This striker hangs under the turntable of a palletizing robot and ends its slewing travel in both directions by hitting a rocking lever. Take the turntable's flat underside as datum. The lever's finger stands 185 mm from the slew axis, is 25 mm thick and ends 115 mm below the datum; its pivot is 285 mm below. The finger's flanks lean 14 degrees and taper toward its top. Ring gear teeth begin 221 mm from the slew axis. A hit at full speed, softened by buffers behind the lever, comes to about 20 kN along the path of travel, and peaks with the lever tilted by over 10 degrees. 200 a year.

Struck from either side, the dog is a short cantilever, so it is symmetrical and set with its width along the path of travel. When the force peaks, the tilted finger bears on the dog's tip, about 147 mm down.

It is plasma-cut from 25 mm plate, as thick as the finger, and welded to the turntable. It hangs 150 mm down and overlaps the finger by 35 mm. The width falls from 120 mm at the root to 30 at the tip, which keeps the stress fairly even: 49 MPa at the root and about 61 halfway. S355 leaves a wide margin for a hit that bottoms the buffers. The flanks lean 17 degrees, as the finger's do once it has tilted by 3. They don't lie flat on it even then: the dog is still about 9 degrees short of the finger round the slew axis, and touches it along the edge nearer that axis, which a hit can mark. The outer corners reach a radius of 206 mm and clear the gear teeth. The tip's corners are rounded to 6 mm.

CAD program (OpenSCAD, mm):

```openscad
// Dog. y = 0 is the turntable's underside and y points up; z runs through the thickness, away from the slew axis.

$fn = 96;

DOG_W = 120;
DOG_TIP = 30;
DOG_T = 25;
DOG_H = 150;
TIP_R = 6;

module outline() {
    half = (180 - atan2(DOG_H, (DOG_W - DOG_TIP) / 2)) / 2;  // half the angle at a tip corner
    x = DOG_TIP / 2 - TIP_R / tan(half);

    hull() {
        polygon([[-DOG_W / 2, 0], [0, -DOG_H], [DOG_W / 2, 0]]);
        for (side = [-1, 1])
            translate([side * x, -DOG_H + TIP_R])
                circle(r = TIP_R);
    }
}

module dog() {
    linear_extrude(height = DOG_T)
        outline();
}

dog();
```
